Second-stage driver in the gear train of a model car's servo. It turns with an acetal wheel, whose hole can be shaped to suit, on a fixed greased pin.

- Datum: lower end of the gear, z 0. The pin is hardened steel, 1.78 mm.
- The acetal wheel lies at z 0 to 1.3 and must be driven without slipping.
- The driven wheel is brass: 45 teeth, module 0.3, 20 degrees, profile shift -0.5, at z 1.7 to 3.2. Its axis is 8.55 mm away and the ratio is 3.75.
- A fixed flange lies at z -0.05 and another gear's end at z 3.6; both may rub.
- Torque is 0.03 N m at stall; speed reaches 4,700 rpm.
- The gear drops on the pin lower end first, and the driven wheel slides into mesh from above.
- 30,000 a year.

The ratio fixes 12 teeth, so the question is whether enough metal remains round the pin. With a shift of +0.5 the root circle is 3.15 mm. Over a 1.8 mm bore that leaves 0.675 mm, a full tooth depth.

Phosphor bronze runs well on a greased steel pin, so the pinion needs no separate bush. It is turned from bar, reamed and hobbed.

At the lower end the teeth are turned down to 3.9 mm over 1.3 mm. These stubs press into the acetal wheel as splines, and the full teeth above form a shoulder for it. At 0.03 N m they load the acetal with only about 3 MPa.

Both ends are coned by 0.2 mm, so the next wheel slides into mesh and only a plain ring rubs. The bore has a lead-in at the end that meets the pin first.

The model, in build123d:

```python
"""Pinion 1, drawn upside down: z = 0 is its upper end, and its lower end, with the seat for the acetal wheel, lies at z = 3.55."""

from math import acos, cos, pi, radians, sin, tan
from typing import NamedTuple
from build123d import *

LEAD_IN, BREAK = 0.3, 0.1


class Gear(NamedTuple):
    module: float
    teeth: int
    shift: float
    backlash: float = 0.02

    @property
    def pitch_d(self):
        return self.module * self.teeth

    @property
    def tip_d(self):
        return self.pitch_d + 2 * self.module * (1 + self.shift)

    @property
    def root_d(self):
        return self.tip_d - 4.5 * self.module


PRESSURE_ANGLE = 20
PINION_1 = Gear(0.3, 12, 0.5)
MIDDLE_BORE = 1.8
FLANGE_T = 0.3
END_PLAY, FACE_GAP, THRUST_CONE = 0.05, 0.4, 0.2
WHEEL_1_B = 1.3
WHEEL_2_B = 1.5
GEAR_1_Z = FLANGE_T + END_PLAY
WHEEL_2_Z = GEAR_1_Z + WHEEL_1_B + FACE_GAP
GEAR_3_Z = WHEEL_2_Z + WHEEL_2_B + FACE_GAP
SEAT_1_D = 3.9
PINION_1_L = GEAR_3_Z - END_PLAY - GEAR_1_Z


def polar(radius, angle):
    return radius * cos(angle), radius * sin(angle)


def flank_angle(gear, radius):
    """Half of the angle that a tooth fills at this radius."""
    alpha = radians(PRESSURE_ANGLE)
    roll = acos(min(1, gear.pitch_d / 2 * cos(alpha) / radius))
    at_pitch = (pi / 2 + 2 * gear.shift * tan(alpha) - gear.backlash / gear.module) / gear.teeth
    return at_pitch + (tan(alpha) - alpha) - (tan(roll) - roll)


def gear_sketch(gear, top_d=None, inset=0):
    """Involute teeth, one of them on +x. top_d cuts their tips down; inset shrinks the outline for a press fit."""
    root, tip = gear.root_d / 2, (top_d or gear.tip_d) / 2
    base = max(root, gear.pitch_d / 2 * cos(radians(PRESSURE_ANGLE)))
    pitch = 2 * pi / gear.teeth
    with BuildSketch() as sketch:
        with BuildLine():
            for k in range(gear.teeth):
                def on_flank(radius, side, k=k):
                    return polar(radius - inset, k * pitch + side * (flank_angle(gear, radius) - inset / radius))

                for side in (-1, 1):
                    if root < base:
                        Line(on_flank(root, side), on_flank(base, side))
                    ThreePointArc(*[on_flank(r, side) for r in (base, (base + tip) / 2, tip)])
                ThreePointArc(on_flank(tip, -1), on_flank(tip, 0), on_flank(tip, 1))
                ThreePointArc(on_flank(root, 1), polar(root - inset, (k + 0.5) * pitch), on_flank(root, -1, k + 1))
        make_face()
    return sketch.sketch


def round_body(profile):
    """A solid about z from its (diameter, z) corners."""
    with BuildPart() as body:
        with BuildSketch(Plane.XZ):
            Polygon(*[(d / 2, z) for d, z in profile], align=None)
        revolve(axis=Axis.Z)
    return body.part


def pinion_profile(gear, length, seat_d=None, seat_l=0):
    """(diameter, z) of a pinion's outside from z = 0 up; the seat for its wheel lies at the top.
    Both ends are coned to below the root: the teeth slide into mesh, and only a plain ring takes thrust."""
    end_d = gear.root_d - BREAK
    seat = [(gear.tip_d, length - seat_l), (seat_d, length - seat_l)] if seat_d else []
    return [(end_d, 0), (gear.tip_d, THRUST_CONE), *seat, (seat_d or gear.tip_d, length - THRUST_CONE), (end_d, length)]


gear = PINION_1
length = PINION_1_L
bore = MIDDLE_BORE
seat_d = SEAT_1_D
seat_l = WHEEL_1_B
mouth = PINION_1_L

with BuildPart() as part:
    add(round_body([(0, 0), *pinion_profile(gear, length, seat_d, seat_l), (0, length)]))
    extrude(gear_sketch(gear, gear.tip_d + 0.02), amount=length, mode=Mode.INTERSECT)
    Hole(bore / 2)
    if mouth is not None:
        chamfer([e for e in part.edges().filter_by(GeomType.CIRCLE) if abs(e.radius - bore / 2) < 0.01 and abs(e.center().Z - mouth) < 0.01], LEAD_IN)

result = part.part
```
